This piece closes a welded steel stand and carries a palletizing robot's foot. Datum: the stand's centre, x and y along its sides.

Below are four 150 mm square legs at (±475, ±475), with 150 mm rails between them, all level on top. The foot reaches 498 mm from the centre and is open inside a radius of 324; at the cable clamp it is open out to x = −373, 260 mm wide. It has eight M24 bolts at (±370, ±280) and (±280, ±370), and two pins with 16 mm shanks at (0, ±380). It needs one flat plane to stand on. In a crash a bolt can pull up with 30 kN.

Inside the foot lies a 590 mm round plate with six M5 screws on a 550 circle. A fitter must reach a cable clamp above (−290, 0) from below. An M6 earth screw goes at (−495, −200). Dusty hall, 400 a year.

The foot needs a flat plane on a frame that welding will pull out of true. So I cut a 1,100 mm square from 22 mm S235 plate by laser, weld it on, and only then mill the seat 2 mm deep.

Only a ring from 600 to 1,010 mm diameter is milled. It holds the whole foot, and the middle stays as rolled because the foot is open there.

That leaves 20 mm under the bolts. A bolt stands 30 mm from the rail's edge, so 30 kN bends a strip about 100 mm wide with 30,000 × 30 / (100 × 20² / 6) = 135 MPa, which S235 bears.

The eight bolt holes are 26 mm. The two 16 mm pin holes are reamed after welding, so that they stay true to each other. A 130 × 180 opening at (−290, 0), with 30 mm corners, lets a hand through to the clamp. Four 9 mm holes outside the ring hold the work down.

CAD program (CadQuery, mm):

```python
"""Pedestal top."""

import math
import cadquery as cq

PEDESTAL_W = 1100
TUBE_R = 12
PLATE_T = 20
TOP_T, FOOT_SEAT = 22, (600, 1010)  # the ring on which the robot stands is milled flat after welding
TOP_TOOLING = 760
TOOLING_D = 9
TOP_PIN_D = 16
GLIDE_CIRCLE, GLIDE_COUNT, GLIDE_D = 550, 6, 5
EARTH_AT = (-495, -200)  # the seat of every earth screw is left bare of paint
EARTH_D, EARTH_PITCH, EARTH_DEEP = 6, 1, 14
FOOT_HOLES = (740, 560)
FOOT_CLEAR = 26
FOOT_PIN_HOLES = [(0, 380), (0, -380)]
BASE_CLAMP_X = -290  # the cable clamp's seat, inside the robot's foot
HAND_HOLE = (130, 180)  # in the pedestal, under that clamp


def tapped(d, pitch, deep):
    """Blind threads, with the tap drill's run-out and point."""
    r, end = (d - pitch) / 2, deep + 2 * pitch
    return (
        cq.Workplane("XZ")
        .polyline([(0, 0), (d / 2, 0), (d / 2, -deep), (r, -deep), (r, -end), (0, -end - r * math.tan(math.radians(20)))])
        .close()
        .revolve(360, (0, 0), (0, 1))
    )


hand_hole = (
    cq.Workplane("XY")
    .box(*HAND_HOLE, TOP_T, centered=(True, True, False))
    .edges("|Z")
    .fillet(30)
    .translate((BASE_CLAMP_X, 0, 0))
)

top = (
    cq.Workplane("XY")
    .box(PEDESTAL_W, PEDESTAL_W, TOP_T, centered=(True, True, False))
    .edges("|Z")
    .fillet(TUBE_R)
    .faces(">Z")
    .workplane(origin=(0, 0, TOP_T))
    .circle(FOOT_SEAT[1] / 2)
    .circle(FOOT_SEAT[0] / 2)
    .cutBlind(PLATE_T - TOP_T)
    .rarray(FOOT_HOLES[0], FOOT_HOLES[1], 2, 2)
    .hole(FOOT_CLEAR)
    .rarray(FOOT_HOLES[1], FOOT_HOLES[0], 2, 2)
    .hole(FOOT_CLEAR)
    .pushPoints(FOOT_PIN_HOLES)
    .hole(TOP_PIN_D)
    .rarray(TOP_TOOLING, TOP_TOOLING, 2, 2)
    .hole(TOOLING_D)
    .polarArray(GLIDE_CIRCLE / 2, 180 / GLIDE_COUNT, 360, GLIDE_COUNT)
    .hole(GLIDE_D)
    .cut(tapped(EARTH_D, EARTH_PITCH, EARTH_DEEP).translate((*EARTH_AT, TOP_T)))
    .cut(hand_hole)
)

result = top
```
